A charged breaker spring is held by a latch 4 mm thick, and this shaft must hold the latch's tip with 60 N and let it pass when turned by 24° at most. It turns in 8.05 mm holes in two 3 mm plates, 70 mm apart inside. The latch runs 0.1 mm from the left plate and its tip swings at a radius of 82 mm about a pivot 82 mm below the shaft. To the right of mid-span, 4 mm pins are to work the shaft: a return spring at 12.5 mm and a push button at 26 mm, both upright, and a coil at 18 mm, level. 3,000 a year, 10,000 releases each.

A round shaft with part of its section cut away does this with very little movement: the latch rests on the edge of the cut, and a small turn opens the way through it. The body is 10 mm in diameter, with 8 mm journals. The cut is 6 mm wide: it starts 0.5 mm inside the left plate's hole and reaches past the 4 mm latch, which runs right beside that plate. It leaves 0.65 mm less than half the section, so the tip, which passes through the axis, clears the remaining metal.

That edge has to stay sharp for 10,000 releases, so the steel is 16MnCr5, case-hardened and ground. Three cross holes are reamed 0.02 mm under 4 mm for pressed pins, two upright and one level. Shoulders 0.2 mm inside the plates give the shaft its end play. That play is why the cut starts inside the plate's hole: if it started flush with the left plate, 0.2 mm of whole journal would stand out of the plate when the shaft lies fully to the right, and the latch, 0.1 mm from the plate, would catch on it by 0.1 mm instead of passing. With the 0.5 mm, the whole journal stays at least 0.3 mm inside the hole.

The part in FreeCAD (millimetres):

```python
"""Closing half shaft."""

import math

import FreeCAD as App
import Part
from FreeCAD import Vector


def polar(r, angle):
    return (r * math.cos(math.radians(angle)), r * math.sin(math.radians(angle)))


def bearing(a, b):
    return math.degrees(math.atan2(b[1] - a[1], b[0] - a[0]))


PLATE_T = 3  # cradle, breaker and mechanism plates
PRESS = 0.02  # holes of pressed dowels are reamed so much under size
BUTTON_X = 26
MECH_X = 35  # inner faces of its plates
MECH_OUT = MECH_X + PLATE_T
TRIP_AT = (98, 237)
CLOSE_AT = (86, 267)
CATCH_AT = (85, 185)
HALF_D = 10
HALF_BITE = 13
STEM_Z = 252
PADDLE = STEM_Z - TRIP_AT[1]
COILS = [(18, CLOSE_AT[0] - PADDLE), (-18, TRIP_AT[0] + PADDLE), (18, TRIP_AT[0] + PADDLE)]  # closing, shunt, undervoltage
RETURN_X = 12.5


def poly(points):
    """A polygon face."""
    return Part.Face(Part.makePolygon(points + points[:1]))


def stepped(start, steps, lead=0.4):
    """A turned shaft from start: steps of (diameter, end), with a lead-in on both ends."""
    profile, at = [], start
    for d, end in steps:
        profile += [(at, d / 2), (end, d / 2)]
        at = end
    first, last = profile[0][1], profile[-1][1]
    profile = [(start, 0), (start, first - lead), (start + lead, first), *profile[1:-1], (at - lead, last), (at, last - lead), (at, 0)]
    return poly([Vector(x, r, 0) for x, r in profile]).revolve(Vector(0, 0, 0), Vector(1, 0, 0), 360)


left = -MECH_OUT
notch_x = (-MECH_X - 0.5, 5.5 - MECH_X)  # from inside the plate's hole, so that end play brings no whole journal into the latch's way
edge = bearing(CLOSE_AT, CATCH_AT) - HALF_BITE + 90
sense = -1
upright = (RETURN_X, BUTTON_X)
level = [COILS[0][0]]

part = stepped(left, [(8, 0.2 - MECH_X), (HALF_D, MECH_X - 0.2), (8, MECH_OUT)])

notch = [polar(HALF_D / 2, edge), *[polar(12, edge + sense * a) for a in (10, 100, 185)], polar(HALF_D / 2, edge + sense * 195)]
part = part.cut(poly([Vector(notch_x[0], y, z) for y, z in notch]).extrude(Vector(notch_x[1] - notch_x[0], 0, 0)))

for x in upright:
    part = part.cut(Part.makeCylinder((4 - PRESS) / 2, 2 * HALF_D, Vector(x, 0, -HALF_D), Vector(0, 0, 1)))
for x in level:
    part = part.cut(Part.makeCylinder((4 - PRESS) / 2, 2 * HALF_D, Vector(x, -HALF_D, 0), Vector(0, 1, 0)))

result = part
Part.show(result)
```
